A robot's touch screen has a cover glass of 352 x 226 mm with rounded, superelliptic sides, lying on a recessed ABS ledge that slopes 25 degrees. The ledge has an opening of 235 x 155 mm with 4 mm corners, through which a display of 229 x 149 mm, bonded to the glass, reaches inward. Between glass and ledge we need something that holds the glass, keeps cleaning water out and lets the two materials expand differently between 0 and 60 °C. Nothing may show at the edge, and fingers press on the glass all day. 3,000 a year.

Glass and ABS part company with heat. From 20 to 60 °C, the ledge grows 176 mm x 81 x 10⁻⁶ x 40 = 0.6 mm more than the glass at each end. The joint has to shear by that much and still seal.

A die-cut ring of black acrylic foam tape, 0.8 mm thick and sticky on both faces, does it with a shear of about 70% of its thickness. A 0.2 mm adhesive film would have to shear by three times its own.

The outside follows the glass exactly, and the inside follows the ledge's opening, 3 mm clear of the display all round. That uses the whole ledge: about 36,000 mm², so even a 100 N push puts less than 0.003 MPa on the foam on average. Being one closed ring, it has no joint where water could creep in. Black keeps it out of sight behind the glass.

CAD program (FreeCAD, mm):

```python
"""Screen gasket."""

import math
import FreeCAD as App
import Part
from FreeCAD import Vector

GLASS = (176, 113, 3.6)  # half width, half height, fullness
GASKET_T = 0.8
DISPLAY = (229, 149, 14)  # 10.1 inch module with its touch sensor and the clear adhesive under the glass

RING_STEPS = 20


def half_ring(half_width, half_height, n):
    """Points of a superellipse from its front round one side to its rear, and one more at each end."""
    points = []
    for k in range(-1, RING_STEPS + 2):
        s, c = math.sin(math.pi * k / RING_STEPS), math.cos(math.pi * k / RING_STEPS)
        q = (abs(s) ** n + abs(c) ** n) ** (-1 / n)
        points.append(Vector(half_width * q * s, -half_height * q * c, 0))
    return points


def spline_edge(points, ends):
    """Cubic spline through points one parameter step apart, with the exact end derivatives."""
    poles = [points[0], points[0] + ends[0] / 3]
    poles += points[1:-1]
    poles += [points[-1] - ends[1] / 3, points[-1]]
    first, last = 2, len(poles) - 3
    # The system is diagonally dominant, so these sweeps settle to machine precision
    for _ in range(40):
        for k in range(first, last + 1):
            a = 3 if k == first else 2
            b = 3 if k == last else 2
            poles[k] = (points[k - 1] * 12 - poles[k - 1] * a - poles[k + 1] * b) / (12 - a - b)
    knots = [float(k) for k in range(len(points))]
    mults = [4] + [1] * (len(points) - 2) + [4]
    curve = Part.BSplineCurve()
    curve.buildFromPolesMultsKnots(poles, mults, knots, False, 3)
    return curve.toShape()


def ring_wire(points, guide):
    ends = [(guide[2] - guide[0]) / 2, (guide[-1] - guide[-3]) / 2]
    other = [Vector(-p.x, p.y, p.z) for p in reversed(points)]
    return Part.Wire([spline_edge(points, ends), spline_edge(other, ends[::-1])])


def glass_slab(grow, low, high):
    """The screen glass's outline, grown, between two heights in the screen's own plane."""
    ring = half_ring(GLASS[0] + grow, GLASS[1] + grow, GLASS[2])
    face = Part.Face(ring_wire(ring[1:-1], ring))
    face.translate(Vector(0, 0, low))
    return face.extrude(Vector(0, 0, high - low))


width, height = DISPLAY[0] + 6, DISPLAY[1] + 6
opening = Part.makeBox(width, height, GASKET_T, Vector(-width / 2, -height / 2, 0))
opening = opening.makeFillet(4, [e for e in opening.Edges if e.BoundBox.ZLength > GASKET_T / 2])

gasket = glass_slab(0, 0, GASKET_T).cut(opening)

result = gasket
Part.show(result)
```
